Six times per robot, 480 a year: a stop that ends the swing of a wheel arm. All arms are 12 mm aluminium plate, and one design should serve both places. In the first, the stop stands on the arm's inner face and meets the underside of the 8 mm belly plate, whose edge lies 6 mm away from that face. In the second, it stands on the front arm and swings between two horns on the neighbouring arm, which is 12 mm thick and lies 3 mm away. The horns will be cut to suit your size. The hardest knock comes in the first place: 4 kN sideways, with the rear wheel carrying a whole side. It meets its partner at changing angles, outdoors and in dirt.

Since the partner arrives at changing angles, the stop is round: a plain ring of 303 stainless, 14 mm in diameter and 14 long, turned from bar of that size. It can go on either way round.

The length reaches 8 mm over the belly plate and 11 mm over the horns. A 6.6 mm bore takes an M6 screw into the arm, and the ring's full end face sits on the plate. Over the belly plate the 4 kN acts 10 mm out, and 4,000 x 10 / 6.5 means that 6.2 kN of preload keeps the ring from tilting. A class 10.9 screw gives well over that. Sideways the ring may slip by its 0.3 mm of play and then bears on the screw. The stop still does its work, but the two horns knock it from both sides, and slipping to and fro can undo the screw, so that goes in with medium threadlocker.

Both outer edges are broken by 0.5 mm.

The part in CadQuery (millimetres):

```python
"""Stop peg."""

import cadquery as cq

PEG_D = 14
PEG_L = 14
CLEARANCE = {2.9: 3.4, 3: 3.4, 4: 4.5, 5: 5.5, 6: 6.6, 8: 9}

result = (
    cq.Workplane("XY")
    .circle(PEG_D / 2)
    .extrude(PEG_L)
    .edges("%CIRCLE")
    .chamfer(0.5)
    .faces(">Z")
    .workplane(origin=(0, 0, PEG_L))
    .hole(CLEARANCE[6])
)
```
